A tall, thin board pushes stacks of cardboard sideways. It is held at one end only, by a 25 mm thick steel neck. The part wanted is the upright in the board's frame where that neck is attached.

**Neighbours**, with heights from the frame's lower edge:
- two horizontal tubes, 50 mm wide and 100 mm high, centred at 50 and 316 mm, on one side
- the neck, centred at 340 mm, on the other side; its wing runs on 210 mm along one face of the frame, welded to the upright and the upper tube through a cutout in that skin
- sheet skins on both faces, 50 mm apart, with 366 mm of clear height between their bends

**Load:** half the board's push, 3.45 kN, comes through the lower tube and must reach the neck. The closed skins take the twist.

Everything is welded. 30 a year.

The lower tube's force has to climb 290 mm to the neck, so the upright bends with 3.45 kN x 0.29 m = 1.0 kN m across the board's thickness.

I use a solid flat bar of 30 x 50 mm. Its 50 mm depth lies in the direction of the push and matches the tubes, so the skins lie flat over both. The stress is 1.0 kN m / 12,500 mm³ = 80 MPa.

Solid steel also gives the 25 mm neck something to be welded to; a thin tube wall would flex there. S355 leaves a good margin beside the heavy weld.

The bar is sawn to 366 mm, which fills the clear height between the skins' bends. It needs no holes and is painted after welding.

CAD program (FreeCAD, mm):

```python
"""Board root, the upright in the board's frame.

The origin is at the bar's centre, 183 mm above the frame's lower edge. X runs along the board, Y in the direction of the push, Z up.
"""

import FreeCAD as App
import Part
from FreeCAD import Vector

PANEL_T = 1.5
BOARD_Z = (830, 1205)
BOARD_TUBE = 50
ROOT_T = 30


def size(span):
    return span[-1] - span[0]


def bend_radius(t):
    return max(t, 3) if t < 6 else 1.5 * t


BOARD_FRAME_H = size(BOARD_Z) - 2 * (PANEL_T + bend_radius(PANEL_T))

result = Part.makeBox(
    ROOT_T, BOARD_TUBE, BOARD_FRAME_H,
    Vector(-ROOT_T / 2, -BOARD_TUBE / 2, -BOARD_FRAME_H / 2),
)
Part.show(result)
```
